Long grass winds itself round any bare shaft on a brush mower, and this part shields one: 35 mm in diameter, turning at 2,570 rpm. It stands still on a flange with a 38 mm hole, concentric with the shaft, and reaches toward the side plate of the cutting head, whose inner face is 97 mm from the flange's face and swings about the same axis. The shaft runs through that 5 mm plate, in a slot 40 mm wide and 85 mm long, to a bearing bolted on its far side; the head slides along the slot to tension its belt. Expect wet grass, mud and light knocks but no working load, and a need for 200 a year.

A plain piece of tube does this job, sawn to length with no further machining. S235 welds directly to a steel flange.

The size is 42 mm outside with a 2 mm wall. The 38 mm bore matches the flange's hole and leaves 1.5 mm round the spinning shaft. That is little room for grass to enter, yet the shaft doesn't touch.

The length is 91 mm, so the free end stops 3 mm short of a 3 mm cover on the head's plate: 97 - 3 - 3 = 91. The head can swing without rubbing, and against solid steel the gap is too narrow for a bundle of stems. Without the cover, a 94 mm tube would keep the same gap to the plate, but most of its end would face the slot. There the gap to the bearing would be 8 mm, and the slot would lie open 19 mm past the tube on one side and 24 mm on the other, or up to 44 mm with the head slid to its limit. Stems could reach the shaft that way.

The steel cover is asked of the head's designer, and the tube shields this end only with it in place. It is clamped to the plate's inner face under the heads of the bearing's two M14 bolts, in place of their washers, so it stays with the bearing when the head slides. The slot's end comes to 21 + 44 = 65 mm from the shaft's axis, so the cover reaches 70 mm both ways along the slot and is 50 mm wide at its ends. Its bolt holes are 15.5 mm and the bearing's 16 mm, which lets it shift by 0.75 + 1 = 1.75 mm. Its hole for the shaft is therefore 40 mm, with 2.5 mm all round. A tube fixed to the head as well would have to turn at one end.

The model, in CadQuery:

```python
"""Shaft tube. Stands still round the countershaft, from the chassis to the head."""

import cadquery as cq

HALF = 310
TUBE_WALL = 2
SHAFT_TUBE = 42
TUBE_FLANGE = 3
HEAD_HALF = 410
SLOT_COVER = 3  # on the inner face of the head's plate

SHAFT_TUBE_LENGTH = HEAD_HALF - HALF - TUBE_FLANGE - SLOT_COVER - 3
outer = SHAFT_TUBE
wire = TUBE_WALL
length = SHAFT_TUBE_LENGTH

result = (
    cq.Workplane("XY")
    .circle(outer / 2)
    .circle(outer / 2 - wire)
    .extrude(length)
)
```
